A child slides this battery case into a toy quadcopter's tail and takes it out again for charging, without tools; 100,000 a year. It holds a pouch cell of 20 x 40 x 7.5 mm and a BT2.0 plug (grip 6 x 4 x 3 mm, nose 4.7 x 3 x 6 mm) facing a fixed socket ahead. A separate lid, 1 mm thick with a 0.5 mm ridge on top, closes it and squeezes a 1 mm foam pad on the cell to 0.7 mm. Lengths run aft from the craft's stop for the case's nose, heights up from the belly's inner face. Rails stand 23.2 mm apart, keels hang at 10.9 mm; the socket's mouth is at -0.4 mm, its middle 7.15 mm up. The 0.9 mm belly has a notch, 19 mm wide from 58.5 mm, that narrows to 14.2 mm at two shoulders at 69 mm. From 72.2 mm the tail is open, at full width up to 1.9 mm and 30.8 mm wide, growing to 31.1 mm, up to 15.1 mm; the case completes it to its end at 79.4 mm.

The notch offers both a catch and a way in for a finger, so the latch belongs in the case's floor. A tongue, 18.4 mm wide and 1.5 mm thick, carries two hooks that drop behind the shoulders with 0.5 mm to spare. They are square behind and ramped at 20 degrees in front, so the case clicks in by itself. Lifting them 0.9 mm, about 20 mm from the root, takes 3 to 4 N (3EI/L³ = 4.6 N/mm with a rigid root), which a child's finger manages. The finger then pulls on a lip behind the tongue.

The case is moulded in ABS with side walls that taper from 1.1 mm at the floor to 0.9 mm at the rim, and is 22.8 mm wide between the rails. Cross walls hold the cell, and ribs behind the plug take the push of connecting. The plug's nose stands out in front, so the charging lead fits too. The rear end is shaped as the missing piece of the tail, with 0.2 mm gaps; draft on both parts opens those at its sides to nearly 0.5 mm at the top.

The model, in FreeCAD:

```python
"""Battery tray.

y runs aft and is the brief's length less 17.5 mm; z is its height plus 14.4 mm; x = 0 is the craft's middle.
"""

import math
import FreeCAD as App
import Part
from FreeCAD import Vector

WALL = 0.9
PACK_WALL = 1
SEAM = 29.5  # height at which the shells meet
DRAFT, RIB_DRAFT, DEEP_DRAFT = 1.5, 0.7, 0.55
UNDER = 6  # a shell's room runs this far past the seam
NOSE_Y, TAIL_Y, HALF_WIDTH, WAIST_X = -60.5, 62.6, 24.4, 19.7
NOSE_PLAN = [(13, NOSE_Y, 2), (20.6, -52.5, 20)]
TAIL_PLAN = [(24.9, 26.5, 10), (20.2, 60, 5), (0, TAIL_Y, 80)]
BELLY_PLAN = [*NOSE_PLAN, (HALF_WIDTH, -42.7, 6), (HALF_WIDTH, -13, 4), (WAIST_X, -6.8, 0.5), (WAIST_X, 13, 0.5), *TAIL_PLAN]
BELLY_Z, BELLY_EDGE = 13.5, 2.5
BOW_FROM_Y, BOW_ROWS = -28, [(SEAM, 0), (25, 1.9), (20.5, 4.3), (BELLY_Z + BELLY_EDGE, 8)]  # z, how far the nose has drawn back
CAP_X, SILL_Y, SILL_Z, GAP = 15.4, 54.7, 16.3, 0.2
CELL_SIZE, CELL_Y = (20, 40, 7.5), 10  # size 752040 pouch
CELL_FRONT, CELL_REAR, CELL_PLAY = CELL_Y - CELL_SIZE[1] / 2, CELL_Y + CELL_SIZE[1] / 2, 0.25
PAD_SIZE = (14, 30, 1)
FLOOR_Z = BELLY_Z + WALL
CELL_Z = FLOOR_Z + PACK_WALL
LID_Z = CELL_Z + CELL_SIZE[2] + 0.7 * PAD_SIZE[2]
PACK_X, PACK_NOSE_Y, TRAY_WALL = 11.4, -17.5, 1.1
PACK_PLAN = [(7.8, PACK_NOSE_Y, 1), (PACK_X, CELL_FRONT - 1.7, 1), (PACK_X, TAIL_Y + 2, 0)]
LATCH_ROOT_Y = CELL_REAR + CELL_PLAY + WALL
LATCH_X = 9.2
LATCH_THICKNESS = 1.5
HOOK_Y = 51
HOOK_WIDTH = 1.8
LIP_Z = 18.5
PLUG_NOSE = (4.7, 3, 6)
PLUG_GRIP = (6, 4, 3)
PLUG_Y, PLUG_Z = PACK_NOSE_Y + TRAY_WALL + 0.05, LID_Z - PLUG_GRIP[1] / 2 - 0.05
CORNERS = [(1, -1), (1, 1), (-1, 1), (-1, -1)]  # front right, rear right, rear left, front left


def lean(height, angle=DRAFT):
    return height * math.tan(math.radians(angle))


def both(half):
    """A whole plan from its right half."""
    return [*half, *[(-x, y, r) for x, y, r in reversed(half) if x]]


def oblong(width, length, x=0, y=0, r=0):
    return [(x + a * width / 2, y + b * length / 2, r) for a, b in CORNERS]


def strip_of(width, y0, y1, x=0, r=0):
    return oblong(width, y1 - y0, x, (y0 + y1) / 2, r)


def outline(corners, z=0, inset=0):
    """The wire around rounded corners at height z, its edges moved in by inset."""
    if sum(a[0] * b[1] - b[0] * a[1] for a, b in zip(corners, corners[1:] + corners[:1])) < 0:
        corners = corners[::-1]
    points, bends = [Vector(x, y, z) for x, y, _ in corners], []
    for k, (_, _, r) in enumerate(corners):
        come, go = (points[k] - points[k - 1]).normalize(), (points[(k + 1) % len(points)] - points[k]).normalize()
        turn = math.atan2(come.cross(go).z, come.dot(go))
        inward = Vector(0, 0, 1).cross(come + go).normalize()
        secant = 1 / math.cos(turn / 2)
        corner = points[k] + inward * (inset * secant)
        r = math.copysign(max(r - inset * math.copysign(1, turn), 0.3), turn) if r else 0
        reach = r * math.tan(turn / 2)
        bends.append((corner - come * reach, corner + inward * (r * (secant - 1)), corner + go * reach))
    edges = []
    for before, (start, middle, end) in zip(bends[-1:] + bends, bends):
        edges.append(Part.LineSegment(before[2], start).toShape())
        if (end - start).Length > 1e-6:
            edges.append(Part.Arc(start, middle, end).toShape())
    return Part.Wire(edges)


def stack(corners, *levels):
    """A plan lofted through (z, inset) levels."""
    return Part.makeLoft([outline(corners, z, inset) for z, inset in levels], True, True)


def drafted(corners, z0, z1, inset=0, angle=RIB_DRAFT):
    """A plan that narrows from z0 to z1; a negative angle widens it."""
    return stack(corners, (z0, inset), (z1, inset + lean(abs(z1 - z0), angle)))


def belly_section(z, back, inset):
    """The belly's plan at z, with its nose drawn back."""
    share = lambda y: max(BOW_FROM_Y - y, 0) / (BOW_FROM_Y - NOSE_Y)
    return outline(both([(x, y + back * share(y), r) for x, y, r in BELLY_PLAN]), z, inset)


def belly(w):
    knee_z, knee_back = BOW_ROWS[-1][0] + 0.4 * w, BOW_ROWS[-1][1]
    rows = [(SEAM + UNDER * bool(w), -2.2 * bool(w)), *BOW_ROWS[1:-1], (knee_z, knee_back)]
    sides = Part.makeLoft([belly_section(z, back + 0.25 * w, w + lean(SEAM - z)) for z, back in rows], True, False, False, 8)
    bottom = Part.makeLoft([belly_section(knee_z, knee_back + 0.25 * w, w + lean(SEAM - knee_z)),
                            belly_section(BELLY_Z + w, knee_back + 0.3 + 0.25 * w, BELLY_EDGE + 0.3 + 0.4 * w)], True, True)
    return sides.fuse(bottom)


def cap_prisms():
    """What the pack's end takes of the tail: the corner behind the sill, and the doorway."""
    return [drafted(strip_of(50, SILL_Y + GAP, TAIL_Y + 20), BELLY_Z - 1, SILL_Z - GAP, 0, 0),
            drafted(strip_of(2 * (CAP_X - GAP), SILL_Y + GAP + 1, TAIL_Y + 20), SILL_Z - GAP, SEAM - GAP, 0, DEEP_DRAFT)]


def make_battery_tray():
    """The pack's case. A finger in the belly's notch lifts its tongue, whose hooks then clear the floor, and draws it aft by the lip."""
    plan, inside, sill_y = both(PACK_PLAN), PACK_X - TRAY_WALL, SILL_Y + GAP
    wall = lambda width, y0, y1, x=0, top=LID_Z: drafted(strip_of(width, y0, y1, x), top, FLOOR_Z + 0.1, 0, -DEEP_DRAFT)

    corner, doorway = cap_prisms()
    cap = corner.fuse(doorway).common(belly(0)).cut(belly(PACK_WALL))

    # a ramp of 20 degrees in front, square behind
    profile = [(HOOK_Y, FLOOR_Z), (HOOK_Y - 4, FLOOR_Z), (HOOK_Y - 1.5, BELLY_Z), (HOOK_Y, BELLY_Z), (HOOK_Y, FLOOR_Z)]
    hook = Part.Face(Part.makePolygon([Vector(-HOOK_WIDTH / 2, y, z) for y, z in profile])).extrude(Vector(HOOK_WIDTH, 0, 0))

    tray = stack(plan, (FLOOR_Z, 0.45), (FLOOR_Z + 0.4, 0), (LID_Z, lean(LID_Z - FLOOR_Z, DEEP_DRAFT)))  # the bevel leads it over the floor's edges
    tray = tray.cut(drafted(plan, CELL_Z, LID_Z + 1, TRAY_WALL, -DEEP_DRAFT))
    tray = tray.cut(drafted(strip_of(2 * inside, LATCH_ROOT_Y + 0.1, TAIL_Y + 3), BELLY_Z, CELL_Z, 0, 0))
    tray = tray.common(belly(WALL / 2))

    walls = [wall(2 * PACK_X - 1, CELL_REAR + CELL_PLAY, LATCH_ROOT_Y)]
    for side in (1, -1):  # the cell's front wall, open for the leads, and the ribs behind the plug
        walls.append(wall(inside - 1.9, CELL_FRONT - CELL_PLAY - WALL, CELL_FRONT - CELL_PLAY, side * (inside + 2.7) / 2))
        walls.append(wall(WALL, PLUG_Y + PLUG_GRIP[2] + 0.1, CELL_FRONT - CELL_PLAY - 0.1, side * (PLUG_GRIP[0] / 2 - 0.5)))
    walls.append(wall(WALL, PACK_NOSE_Y + 0.5, PLUG_Y + PLUG_GRIP[2], 0, PLUG_Z - PLUG_GRIP[1] / 2))
    tray = tray.multiFuse(walls).removeSplitter()
    tray = tray.cut(drafted(oblong(PLUG_NOSE[0] + 0.1, 4, y=PACK_NOSE_Y), PLUG_Z - PLUG_NOSE[1] / 2 - 0.1, LID_Z + 1, 0, -1))

    tail = [cap, drafted(strip_of(2 * PACK_X - 1, sill_y, sill_y + TRAY_WALL), FLOOR_Z, LIP_Z)]
    tail.append(drafted(strip_of(2 * LATCH_X, LATCH_ROOT_Y - 0.4, sill_y - 1), FLOOR_Z, FLOOR_Z + LATCH_THICKNESS, 0, 0))
    tail += [hook.translated(Vector(side * (LATCH_X - HOOK_WIDTH / 2), 0, 0)) for side in (1, -1)]
    tail += [drafted(oblong(11, WALL, y=HOOK_Y - 2 * k), FLOOR_Z, FLOOR_Z - 0.4, 0, 20) for k in range(3)]  # grip ribs
    return tray.multiFuse(tail).removeSplitter()


result = make_battery_tray()
Part.show(result)
```
